On a funnel lever, a small roller is pushed by the rim of a turntable. This pin holds the roller's ball bearing upright on the lever. Datum: top face of the lever's boss, z up.
- Boss: plastic, bore 10.1 mm, 25 mm deep, open below.
- Bearing: 6 × 19 × 6 mm, from z 3.5 to 9.5 mm; only its inner ring may be touched.
- Roller: a closed cap over the bearing. Its bore is 18.9 mm, and its roof inside is at z 12.5 mm.
- Load: 30 N sideways at the bearing's middle.
- Splashed with buffer and dilute caustic.
- It must come apart for a change of bearing, with hand tools.
- Yearly number: 1,000.

At 30 N the strength is no issue: 30 N × 3 mm on the 6 mm journal gives about 4 MPa. What matters is a firm stand in plastic and a bearing that comes off again.

The shank is 10 mm across and fills the boss over its full 25 mm, which spreads the side load. A 12 mm collar, 2 mm thick, rests on the boss. Below the boss a groove takes a retaining clip, so the plastic needs neither thread nor press fit.

Above the collar a step of 8.6 mm carries the bearing at z 3.5 mm. It touches the inner ring and stays clear of the outer one. The 6 mm journal ends at z 11.7 mm, under the cap's roof, with a second clip groove right above the bearing.

Stainless 303 withstands the splashes and turns freely. The pin is made from bar in two chuckings, 40.2 mm long.

The part in OpenSCAD (millimetres):

```openscad
// Roller axle, drawn at its height in the product: the brief's datum, the top face of the lever's boss, lies at ROLLER_Z.

$fn = 96;

LEVER_LOW = 156;
ROLLER_Z = 181;
ROLLER_BEARING = [184.5, 190.5];            // a sealed 626, level with the turntable's rim
AXLE_OUTSIDE = [
    [5 - 0.5, LEVER_LOW - 3.5], [5, LEVER_LOW - 3.5 + 0.5],
    [5, ROLLER_Z],
    [6 - 0.2, ROLLER_Z], [6, ROLLER_Z + 0.2],
    [6, ROLLER_Z + 2 - 0.2], [6 - 0.2, ROLLER_Z + 2],
    [4.3, ROLLER_Z + 2],
    [4.3, ROLLER_BEARING[0]],
    [3, ROLLER_BEARING[0]],
    [3, ROLLER_BEARING[1] + 2.2 - 0.4], [3 - 0.4, ROLLER_BEARING[1] + 2.2]
];
AXLE_GROOVES = [[4, LEVER_LOW - 1.2, 1.1], [2.5, ROLLER_BEARING[1], 0.8]];      // DIN 6799


// Revolves the section between the axis and a profile that runs upward.
module turn(outside) {
    bottom = outside[0][1];
    top = outside[len(outside) - 1][1];
    rotate_extrude()
        polygon(concat([[0, bottom]], outside, [[0, top]]));
}

module ring(inner, outer, z0, z1) {
    rotate_extrude()
        translate([inner, z0])
            square([outer - inner, z1 - z0]);
}

module groove(root, z, width) {
    ring(root, root + 5, z, z + width);
}


difference() {
    turn(AXLE_OUTSIDE);
    for (clip = AXLE_GROOVES)
        groove(clip[0], clip[1], clip[2]);
}
```
